To keep a hand-moved lifter arm where it is let go, a small block is pressed on a flat, zinc-plated steel disc and must drag with about 8 N m at 111 mm from the joint's axis. It slides in an upright Ø14 mm bore that starts 3 mm above the disc, and a coil spring of 13.5 mm outside diameter pushes it down with 200 N when compressed to 40 mm; the set screw behind the spring stands 60 mm above the disc and can follow the wear. Dust is present, oil is not, and 120 are used a year.

The torque asks for a friction coefficient of 8 / (200 × 0.111) = 0.36, dry on steel. Phenolic laminate can reach that, which is still to be tested, and it turns cleanly from rod. The exact drag will vary, and the set screw trims it.

The diameter is 13.8 mm, 0.2 mm under the bore, so the pad slides freely but hardly tips when the disc drags it sideways. Inside its chamfer the end face is Ø12.8 mm, and carries the spring's wire at Ø11.5 mm. The pressure is 200 N over 150 mm², or 1.3 MPa.

With the spring at 40 mm and the screw at 60, the length is 20 mm. Of this, 17 mm stays guided in the bore, more than the diameter. The pad is parted off and faced, with a 0.5 mm chamfer at the spring's end.

The part in CadQuery (millimetres):

```python
"""Drag pad."""

import cadquery as cq

M16_CORE = 14
LEAD_IN = 0.5
DRAG_PAD_D, DRAG_PAD_L = M16_CORE - 0.2, 20


def make_drag_pad():
    return (
        cq.Workplane("XY")
        .circle(DRAG_PAD_D / 2)
        .extrude(DRAG_PAD_L)
        .faces(">Z")
        .edges()
        .chamfer(LEAD_IN)
    )


result = make_drag_pad()
```
